A beach robot's body needs a rear wall. It closes the space behind the electrics and carries the fittings that people use from behind. Sixty are needed a year, for salt air and rain.

Measured from the centre line (left positive) and from the ground:

- Aluminium side walls meet it at ±550 and join it for good. Their section is upright from 614 down to 395, then goes in 45 mm by 350. Level flanges turn in from it, 22 mm wide at 614 and 67 at 350, and meet this wall's flanges in mitred corners.
- A litter drawer slides out underneath; its top is at 336.
- A lid closes on a foam seal 19 wide, which lies on this wall's top at 614.
- Stop buttons, thread 22, at ±518, height 540.
- Range sensors, thread 30, at ±445, height 476.
- Charging socket, thread 36, at +330, height 530.
- All these units are held by ring nuts from inside.

The wall is 1,100 mm wide and has to stay straight under a seal, so its stiffness should come from folds and not from thick metal. I use 2 mm aluminium 5052, laser cut and bent. It welds to the side walls and takes powder coat after welding.

The top folds inward by 22 mm and carries the 19 mm seal. The bend takes the outer 6 of those 22, which leaves 16 flat: with the seal's edge at the wall's outer face, 13 mm of it bear on the flat and the outer 6 lie over the bend. Below 395 the sheet follows the side walls' bevel to 350, then turns in by another 15 mm. That last flange stiffens the lower edge and stays 14 mm above the drawer.

All five units go through round holes cut with the outline: two of 22.3 mm, two of 30.5 and one of 36.5. Each is 0.3 to 0.5 mm over its thread, so the units drop in without reaming. The long cut edges get a 0.3 mm break for the hands that reach in here.

The part in FreeCAD (millimetres):

```python
"""Tail panel."""

import math

import FreeCAD as App
import Part
from FreeCAD import Vector

SIDES = (1, -1)  # the robot's left, then its right
EDGE_BREAK, SHORT_EDGE = 0.3, 30  # brushed onto the cut edges of long blanks, and drawn where a hand meets them
SKIN, SKIN_R = 2, 4
SEAM = 0.1
HALF_WIDTH = 550
TAIL_Y = 660
BELLY_Z = 350
RIM_Z = 614
BEVEL = 45
RIM_FLANGE = 22
BELLY_FLANGE = 15
CREASE_Z = BELLY_Z + BEVEL
LAMP_Z = 476
SENSOR_THREAD = 30
STOP_THREAD = 22
TAIL_STOP_X = 518
TAIL_STOP_Z = 540
CHARGE_X, CHARGE_Z, CHARGE_THREAD, TAIL_SENSOR_X = 330, 530, 36, 445
Y = Vector(0, 1, 0)
Z = Vector(0, 0, 1)


def pierce(sheet, d, places, depth=12):
    """Holes through a wall, each at a place on its face."""
    return sheet.cut([Part.makeCylinder(d / 2, 2 * depth, p - Y * depth, Y) for p in places])


def facet(start, end, up):
    """Flat sheet between two edges along x, each given by half its length, y and z; up points out of the body."""
    (h0, y0, z0), (h1, y1, z1) = start, end
    corners = [Vector(h0, y0, z0), Vector(-h0, y0, z0), Vector(-h1, y1, z1), Vector(h1, y1, z1)]
    return Part.Face(Part.makePolygon(corners + corners[:1])).extrude(up * -SKIN)


def bend(half, y, z, up, way, angle):
    """Bent strip that starts at an edge on the outer skin and turns about the x direction given by way."""
    a, b = Vector(-way * half, y, z), Vector(way * half, y, z)
    strip = Part.Face(Part.makePolygon([a, b, b - up * SKIN, a - up * SKIN, a]))
    return strip.revolve(a - up * (SKIN_R + SKIN), Vector(way, 0, 0), angle)


# Distances from the sharp corners to where the bends start
square = SKIN_R + SKIN
slant = (SKIN_R + SKIN) * math.tan(math.radians(22.5))
step = slant / math.sqrt(2)  # along y and z on the bevel

# Clearances along x at the corner seams with the side panels
wall_gap = SKIN + SEAM
flange_gap = SEAM * math.sqrt(2)
bevel_gap = (SKIN * math.tan(math.radians(30)) + SEAM) * math.sqrt(1.5)

wall_half = HALF_WIDTH - wall_gap
rim_half = HALF_WIDTH - square - flange_gap
rim_end_half = HALF_WIDTH - RIM_FLANGE - flange_gap
bevel_top_half = HALF_WIDTH - step - bevel_gap
bevel_low_half = HALF_WIDTH - BEVEL + step - bevel_gap
belly_half = HALF_WIDTH - BEVEL - slant - flange_gap
belly_end_half = HALF_WIDTH - BEVEL - BELLY_FLANGE - flange_gap

rim_y = TAIL_Y - RIM_FLANGE
bevel_y = TAIL_Y - BEVEL
belly_y = bevel_y - BELLY_FLANGE
bevel_up = (Y - Z) * math.sqrt(0.5)

# Wall, rim flange, bevel and belly flange
wall = facet((wall_half, TAIL_Y, CREASE_Z + slant), (wall_half, TAIL_Y, RIM_Z - square), Y)
rim = facet((rim_half, TAIL_Y - square, RIM_Z), (rim_end_half, rim_y, RIM_Z), Z)
bevel = facet(
    (bevel_top_half, TAIL_Y - step, CREASE_Z - step),
    (bevel_low_half, bevel_y + step, BELLY_Z + step),
    bevel_up,
)
belly = facet((belly_half, bevel_y - slant, BELLY_Z), (belly_end_half, belly_y, BELLY_Z), Z * -1)
bends = [
    bend(rim_half, TAIL_Y, RIM_Z - square, Y, 1, 90),
    bend(bevel_top_half, TAIL_Y, CREASE_Z + slant, Y, -1, 45),
    bend(belly_half, bevel_y + step, BELLY_Z + step, bevel_up, -1, 45),
]

TAIL_STOPS = [Vector(s * TAIL_STOP_X, TAIL_Y, TAIL_STOP_Z) for s in SIDES]
TAIL_SENSORS = [Vector(s * TAIL_SENSOR_X, TAIL_Y, LAMP_Z) for s in SIDES]
CHARGE_PLACE = Vector(CHARGE_X, TAIL_Y, CHARGE_Z)
brushed = True

panel = wall.fuse([rim, bevel, belly] + bends, 1e-4).removeSplitter()
panel = pierce(panel, STOP_THREAD + 0.3, TAIL_STOPS)
panel = pierce(panel, CHARGE_THREAD + 0.5, [CHARGE_PLACE])
panel = pierce(panel, SENSOR_THREAD + 0.5, TAIL_SENSORS)
if brushed:
    # the ends of the wall and bevel, and the free edges of both flanges;
    # round holes and short edges are drawn square
    cut_edges = [
        e
        for e in panel.Edges
        if e.Length > SHORT_EDGE
        and not e.isClosed()
        and (e.BoundBox.XLength < 2 * BEVEL or any(abs(e.CenterOfMass.y - y) < 0.01 for y in (rim_y, belly_y)))
    ]
    panel = panel.makeChamfer(EDGE_BREAK, cut_edges)

result = panel
Part.show(result)
```
